This hub joins the soft tyre of a robot vacuum cleaner to its steel axle. Take the tyre's inner edge as zero and measure toward the gear case. The tyre is 65 mm across and 14.4 mm wide, and is moulded onto the hub, with a bore of 57 mm. The axle is 5 mm thick with two flats 3.5 mm apart; the flats end in a shoulder at 10.6 mm, and a retaining clip holds the hub from 2.9 mm. From the gear case, whose wall is at 15.2 mm, a round boss 14.6 mm across reaches back to 11 mm and holds the axle's bearing. Hair must be kept from that bearing. The wheel carries up to 26 N and 0.45 N·m, in both directions. We need 200,000 a year.

ABS is cheap, stiff enough and bonds to a moulded TPE tyre. The hub is a 2 mm web between a thin rim and a central boss, with six 1.4 mm ribs on each face, so no wall is thicker than about 3 mm.

The bore fills the 7.7 mm between clip and shoulder. It has the axle's two flats with 0.04 mm of interference, so reversing doesn't hammer them loose. At 0.45 N·m the pressure at the flats' edges peaks at 3 × 450 / (2 × 7.7 × 1.79²) = 27 MPa, below ABS's yield of about 40 MPa; this is the hub's tightest spot.

A ring on the gear side surrounds the bearing's boss with about 0.8 mm of play and overlaps it by 3 mm. Hair has to turn twice to reach the bearing.

The rim is 57 mm across at the web and tapers by 0.2 mm in radius toward both edges, so the mould can part there. The gate is on the rim, where the tyre covers it.

CAD program (build123d, mm):

```python
"""Wheel hub."""

from functools import cache
from build123d import *

DRAFT = 1.0
TYRE_W = 14.4
TYRE_IN = 97.1
HUB_R = 28.5
AXLE_D = 5.0
AXLE_FLAT = 1.75
AXLE_SHOULDER = 107.7
AXLE_CLIP = 99.3
CLIP_ROOM = 0.7


def outline(*points):
    """A polygon; a third number rounds that corner."""
    area = sum(a[0] * b[1] - b[0] * a[1] for a, b in zip(points, points[1:] + points[:1]))
    with BuildSketch() as s:
        Polygon(*[p[:2] for p in points[::1 if area > 0 else -1]], align=None)
        for x, y, r in (p for p in points if len(p) == 3):
            fillet(s.vertices().sort_by_distance((x, y, 0))[0], r)
    return s.sketch


def rects(points, w, h, r=0, turn=0):
    with BuildSketch() as s:
        with Locations(*points):
            RectangleRounded(w, h, r, turn) if r else Rectangle(w, h, turn)
    return s.sketch


def rect(x0, x1, y0, y1, r=0):
    return rects([((x0 + x1) / 2, (y0 + y1) / 2)], abs(x1 - x0), abs(y1 - y0), r)


def discs(points, d):
    with BuildSketch() as s:
        with Locations(*points):
            Circle(d / 2)
    return s.sketch


def disc(d, x=0, y=0):
    return discs([(x, y)], d)


def drawn(sketch, a, b, draft=DRAFT, on=Plane.XY):
    """Solids from level a to level b of a plane, narrowing toward b."""
    solids = extrude(sketch, amount=abs(b - a), taper=draft, mode=Mode.PRIVATE).solids()
    return [on.location * Pos(0, 0, a) * (s if b > a else s.mirror(Plane.XY)) for s in solids]


def pad(sketch, a, b, draft=DRAFT, on=Plane.XY):
    add(drawn(sketch, a, b, draft, on))


def pocket(sketch, a, b, draft=DRAFT, on=Plane.XY):
    add(drawn(sketch, a, b, draft, on), mode=Mode.SUBTRACT)


def pierce(sketch, a, b, on=Plane.XY):
    pocket(sketch, a, b, 0, on)


def spin(points, mode=Mode.ADD, at=(0, 0), start=0, arc=360):
    """A profile of (radius, height) revolved about an upright axis."""
    section = Pos(*at) * Rot(0, 0, start) * (Plane.XZ * outline(*points))
    return revolve(section, Axis((*at, 0), (0, 0, 1)), arc, mode=mode)


HUB_WEB = 5.4  # the middle of the hub's web


def rim_line():
    return [(HUB_R - 0.2, 0), (HUB_R, HUB_WEB), (HUB_R - 0.2, TYRE_W)]


@cache
def make_wheel_hub():
    low, high, a, b = HUB_WEB - 1, HUB_WEB + 1, AXLE_CLIP + CLIP_ROOM - TYRE_IN, AXLE_SHOULDER - TYRE_IN
    with BuildPart() as p:
        spin([(0, a), (4.6, a), (4.7, low), (HUB_R - 2.1, low), (HUB_R - 1.9, 0), *rim_line(), (HUB_R - 1.9, TYRE_W), (HUB_R - 2.1, high),
              (9.6, high), (9.4, TYRE_W - 0.4), (8.1, TYRE_W - 0.4), (7.9, high), (4.8, high), (4.6, b), (0, b)])
        for k in range(6):
            spoke = Plane(Rot(0, 0, 60 * k))
            pad(rect(9, HUB_R - 1, -0.7, 0.7), high, TYRE_W - 2, on=spoke)
            pad(rect(9, HUB_R - 1, -0.7, 0.7), low, 1.6, 0, on=spoke)
        pierce(disc(AXLE_D - 0.04) & rects([(0, 0)], 2 * AXLE_FLAT - 0.04, 10), a, b)  # tight, so that it does not hammer on the flats
    return p.part


result = make_wheel_hub()
```
